A ring weapon runs on three ball bearings, and each needs an axle that can be fitted and pulled by hand once the robot's cover is off. The bearing has a 7 mm bore, is 7 mm wide, and its inner ring stands still. Taking its lower face as datum, a blind hole of 7.1 mm diameter goes 11.8 mm down into the plastic floor; a matching one starts 6.96 mm above the datum and goes 11.8 mm up into the cover. A full-speed hit may put 2 kN across the bearing for an instant. Every gram counts against a class limit. Six axles are needed a year.

The two blind holes leave 30.56 mm end to end, so a 30 mm axle has about 0.6 mm of float and the cover closes without pressing on it. No groove, thread or clip is needed.

It is turned from 7075-T6, at about a third of steel's density. The diameter is 6.97 mm, which slips through the 7 mm bore by hand.

A 5 mm hole, 26 mm deep plus the drill's point, removes about half the metal and leaves a 1 mm wall. The upper end stays closed. If the plastic supports the axle about 3 mm beyond each side of the bearing, bending is roughly 4,750 N mm/24.4 mm³ = 195 MPa, under half the alloy's yield.

Both ends have 0.4 mm chamfers to find the bearing and the holes.

The model, in CadQuery:

```python
"""Roller axle, upright: z = 0 is its lower end, 11.8 mm below the bearing's lower face."""

import math
import cadquery as cq

LEAD_IN = 0.4
AXLE_D, AXLE_L = 6.97, 30  # drops through the 627 bearing, whose inner ring stands still
AXLE_BORE, AXLE_BORE_L = 5, 26  # from below, for lightness

axle = cq.Workplane("XY").circle(AXLE_D / 2).extrude(AXLE_L).edges("%CIRCLE").chamfer(LEAD_IN)

bore = (
    cq.Workplane("XZ")
    .lineTo(AXLE_BORE / 2, 0)
    .lineTo(AXLE_BORE / 2, AXLE_BORE_L)
    .lineTo(0, AXLE_BORE_L + AXLE_BORE / 2 / math.tan(math.radians(70)))  # the drill's point
    .close()
    .revolve(360, (0, 0, 0), (0, 1, 0))
)

result = axle.cut(bore)
```
